Eight shaft ends on one crawler each need a disc that keeps a bearing ring, wheel or hub on the shaft. One design has to serve them all. The datum is the face it clamps; every shaft end stands 0.3 to 0.5 mm behind that face.

Seats:
- ball bearing ring, bore 35, shoulder 47 mm
- ball bearing ring, bore 30, shoulder 40 mm, with its seal 0.3 mm behind the face
- taper bearing ring, bore 35, shoulder 53 mm
- flat wheel web, bore 30 mm
- hub, bore 38 mm with a 0.5 mm chamfer, at the bottom of a recess 45 mm wide and 12 mm deep

Each shaft has a central M10 thread, and an M10 × 25 countersunk screw pulls the disc down with about 10 kN. Nothing may stand out of the recess. Spray and grit reach most of the places. Quantity: 320 a year.

The largest bore and the recess set the diameter. At 44 mm the disc has a 2 mm wide land on the 38 mm hub between the two chamfers, fits the 45 mm recess, and stays inside the 47 mm shoulder of the larger ball bearing. On the smallest ring it reaches 2 mm past the shoulder. Its flat underside clears that seal by 0.3 mm, so it must be free of burrs.

A thickness of 8 mm takes the 6.2 mm deep screw head and stays below the edge of the 12 mm recess. With 10 kN from the screw and support at the rim, bending comes to roughly 140 MPa.

Stainless 303 resists the spray and cuts freely. The disc is turned from bar, countersunk and parted off, with a 1 mm chamfer on the outer edge and 0.5 mm underneath. One size for eight places means one spare to stock.

CAD program (FreeCAD, mm):

```python
"""End washer."""

import FreeCAD as App
import Part
from FreeCAD import Vector

END_WASHER_D, END_WASHER_T = 44, 8
CLEAR = {3: 3.4, 4: 4.5, 5: 5.5, 6: 6.6, 8: 9, 10: 11, 12: 13.5}


def profile(*points):
    """The half section of a round piece as (radius, z)."""
    corners = [Vector(r, 0, z) for r, z in points]
    return Part.Face(Part.makePolygon(corners + corners[:1]))


def countersunk(shape, d, depth, top):
    """A clearance hole for an ISO 10642 head."""
    hole = Part.makeCylinder(CLEAR[d] / 2, depth, Vector(0, 0, top - depth))
    head = Part.makeCone(0, 1.12 * d, 1.12 * d, Vector(0, 0, top - 1.12 * d))
    return shape.cut(hole).cut(head)


def make_end_washer():
    radius = END_WASHER_D / 2
    section = profile(
        (0, 0),
        (radius - 0.5, 0),
        (radius, 0.5),
        (radius, END_WASHER_T - 1),
        (radius - 1, END_WASHER_T),
        (0, END_WASHER_T),
    )
    washer = section.revolve(Vector(0, 0, 0), Vector(0, 0, 1), 360)
    return countersunk(washer, 10, END_WASHER_T, END_WASHER_T)


result = make_end_washer()
Part.show(result)
```
